- Insulates one side of a stator tooth from its coil, and that coil from its neighbour, which may belong to another phase.
- 720,000 a year, two to a tooth.
- Datum: motor axis, with the tooth along x. Its side lies at y = 2.5 mm from x = 19.9 (under the tooth's shoe) to x = 32.8 mm (at the yoke).
- The core is 30 mm long. Plastic caps on both ends continue the tooth's side for 1.5 mm before they round off.
- Teeth stand 30° apart; neighbouring coils leave 0.6 mm between them, shared by two liners.
- Between steel and wire there is 0.25 mm of room.
- The coil is wound after this part is in place.
- Winding up to 130 °C; up to 180 V between phases; resin is moulded round everything later.

Every 0.1 mm here is taken from the copper, so the liner is a thin film: polyester, 0.2 mm, which suits 130 °C and fits the 0.25 mm of room.

It is blanked as a plain strip, about 34 mm wide when flat and 33 mm long. The length is the core's 30 mm plus 1.5 mm over each cap, so no bare steel edge faces the wire where core and cap meet.

The folds follow the slot: a short lip under the shoe, the tooth's side, the yoke, and last a flap about 13 mm wide. The flap stays open while the tooth is wound and is then folded over the coil. Two flaps of 0.2 mm lie in each 0.6 mm gap, so phases are parted without a separate piece.

The coil traps the film and no adhesive is needed. At this number the folding belongs on a liner machine; by hand it would cost far more than the film.

CAD program (OpenSCAD, mm):

```openscad
// Slot liner.

$fn = 96;

TEETH = 12;
STACK = 30;
SHOE_X = 19.9;
YOKE_X = 32.8;
TOOTH_W = 5;
LINER_T = 0.2;
LAP = 1.5;
COIL_GAP = 0.6;
HALF_PITCH = 180 / TEETH;

// How far a coil may reach to each side of its tooth.
function half_width(x) = x * tan(HALF_PITCH) - COIL_GAP / 2;

LINER_IN = LINER_T / 2;
FLAP_OUT = (COIL_GAP - LINER_T) / 2 - 0.05;
LINER_PATH = [
    [SHOE_X + LINER_IN, half_width(SHOE_X) - 0.1],
    [SHOE_X + LINER_IN, TOOTH_W / 2 + LINER_IN],
    [YOKE_X - LINER_IN, TOOTH_W / 2 + LINER_IN],
    for (x = [YOKE_X - LINER_IN, SHOE_X + LINER_IN]) [x, half_width(x) + FLAP_OUT]
];

function heading(p, q) = atan2(q[1] - p[1], q[0] - p[0]);

// The unit vector to the right of a heading.
function right(a) = [sin(a), -cos(a)];

// The arc at corner q of a path that turns left, at a distance d to the right of the path.
function bend(p, q, s, r, d) =
    let (
        a = heading(p, q),
        turn = (heading(q, s) - a + 360) % 360,
        centre = q - r * (right(a) + right(a + turn)) / (1 + cos(turn)),
        steps = ceil(turn * $fn / 360)
    )
    [for (i = [0 : steps]) centre + (r + d) * right(a + turn * i / steps)];

// The path with its corners bent at radius r, moved by d to its right.
function side(path, r, d) =
    let (n = len(path) - 1)
    [
        path[0] + d * right(heading(path[0], path[1])),
        for (i = [1 : n - 1]) each bend(path[i - 1], path[i], path[i + 1], r, d),
        path[n] + d * right(heading(path[n - 1], path[n]))
    ];

// The section of a strip that is bent along the path at a radius of its thickness.
module folded(path, t) {
    outer = side(path, 1.5 * t, t / 2);
    inner = side(path, 1.5 * t, -t / 2);
    polygon(concat(outer, [for (i = [len(inner) - 1 : -1 : 0]) inner[i]]));
}

// Lines one side of a tooth; its flap is folded over the wound coil, and parts it from the next phase.
module slot_liner() {
    linear_extrude(height = STACK + 2 * LAP, center = true)
        folded(LINER_PATH, LINER_T);
}

slot_liner();
```
